An endless saw blade, 19 mm wide and 0.9 mm thick, turns back round this free-running wheel at up to 72 rpm. It loads the wheel with 5 kN. All positions count from the middle of the blade's width. The wheel runs on two 6004 bearings, 42 mm outside and 12 mm wide, with a 2 mm spacer between their inner rings; the axle holds them from 10 mm on the teeth's side to 16 mm behind. The room round the wheel is 306 mm in diameter, with a door 14 mm in front and a floor 15 mm behind, open at the hub. The blade's set teeth must not touch the wheel, and its back must not wander off. Plan for 1,200 a year.

Bending over the wheel tires the blade, so I use all the room. A 295 mm tread with a 3 mm flange leaves 2.5 mm all round. The blade then bends with 205,000 x 0.9 / 295.9 = 624 MPa; any smaller wheel would raise that.

The tread is 16.1 mm wide and starts 3 mm behind the tips of the teeth, so their set hangs free. The flange stands 0.1 mm behind the blade's back.

Grey iron, sand cast, gives a good running surface and turns easily. The web is 7 mm thick, with six 60 mm windows to save weight.

The hub is 56 mm across, which leaves 7 mm round the bearings. They sit against a 2 mm land, one on each side of the load: the front one takes 5 x 10/14 = 3.6 kN, the rear one 1.4. The tread and one of the seats are turned in one holding, so they run true to each other.

The part in CadQuery (millimetres):

```python
"""Idler wheel."""

import cadquery as cq

STOCK = 3
BLADE_W = 19
WHEEL_D = 295
IDLER_BEARINGS = (-10, 4)


def turned(profile):
    """Revolves (r, z) corners about z."""
    return cq.Workplane("XZ").polyline(profile).close().revolve(360, (0, 0, 0), (0, 1, 0))


def rings(body, heights, beyond=0):
    """The circular edges at the given heights with a radius above beyond."""
    return body.edges("%CIRCLE").filter(
        lambda e: e.radius() > beyond and any(abs(e.Center().z - z) < 1e-4 for z in heights)
    )


BEARINGS = {"608": (8, 22, 7), "6003": (17, 35, 10), "6004": (20, 42, 12), "6005": (25, 47, 12)}
WHEEL_HUB_R, WHEEL_WEB, WHEEL_RIM = 28, (1, 8), (-6.5, 12.5)
TREAD = [
    (WHEEL_D / 2, WHEEL_RIM[0]),
    (WHEEL_D / 2, BLADE_W / 2 + 0.1),
    (WHEEL_D / 2 + 3, BLADE_W / 2 + 0.1),
    (WHEEL_D / 2 + 3, WHEEL_RIM[1]),
]
IDLER_FACE = IDLER_BEARINGS[0]
IDLER_HUB = IDLER_BEARINGS[1] + 12


def band_wheel_casting(face, hub_top):
    """Rim, web with six windows, and hub; parted in the middle of the web."""
    r, hub, (under, over), middle = WHEEL_D / 2, WHEEL_HUB_R, WHEEL_WEB, sum(WHEEL_WEB) / 2
    low, high = WHEEL_RIM[0] - STOCK, WHEEL_RIM[1] + STOCK
    window = turned([(0, under), (30.3, under), (30, middle), (30.3, over), (0, over)])
    windows = cq.Workplane("XY").polarArray(86, 0, 360, 6).eachpoint(lambda loc: window.val().moved(loc))
    casting = turned([
        (0, face - STOCK), (hub, face - STOCK), (hub + 1, under), (r - 10, under),
        (r - 9, low), (r + STOCK, low), (r + 3.5 + STOCK, middle), (r + 3 + STOCK, high),
        (r - 9, high), (r - 10, over), (hub + 1, over), (hub, hub_top + STOCK), (0, hub_top + STOCK),
    ])
    return rings(casting, WHEEL_WEB).fillet(3).cut(windows)


def band_wheel(face, hub_top):
    """Turned on hub and rim; the flange stands behind the blade's back."""
    clear = WHEEL_HUB_R + 10
    envelope = turned([
        (0, face), (clear, face), (clear, WHEEL_RIM[0]), *TREAD,
        (clear, WHEEL_RIM[1]), (clear, hub_top), (0, hub_top),
    ])
    envelope = rings(envelope, WHEEL_RIM, beyond=clear + 1).fillet(0.8)
    return band_wheel_casting(face, hub_top).intersect(envelope)


def bearing_seat(number, mouth, floor, fit=-0.02):
    """The (r, z) corners of a housing seat, from its lead-in to the shoulder's edge."""
    r, on = (BEARINGS[number][1] + fit) / 2, 1 if floor > mouth else -1
    return [(r + 0.5, mouth), (r, mouth + on), (r, floor), (r - 2.5, floor)]


IDLER_SEATS = bearing_seat("6004", IDLER_FACE, IDLER_FACE + 12), bearing_seat("6004", IDLER_HUB, IDLER_BEARINGS[1])

# housing seats 6004
bore = turned([(0, IDLER_FACE), *IDLER_SEATS[0], *IDLER_SEATS[1][::-1], (0, IDLER_HUB)])

result = band_wheel(IDLER_FACE, IDLER_HUB).cut(bore)
```
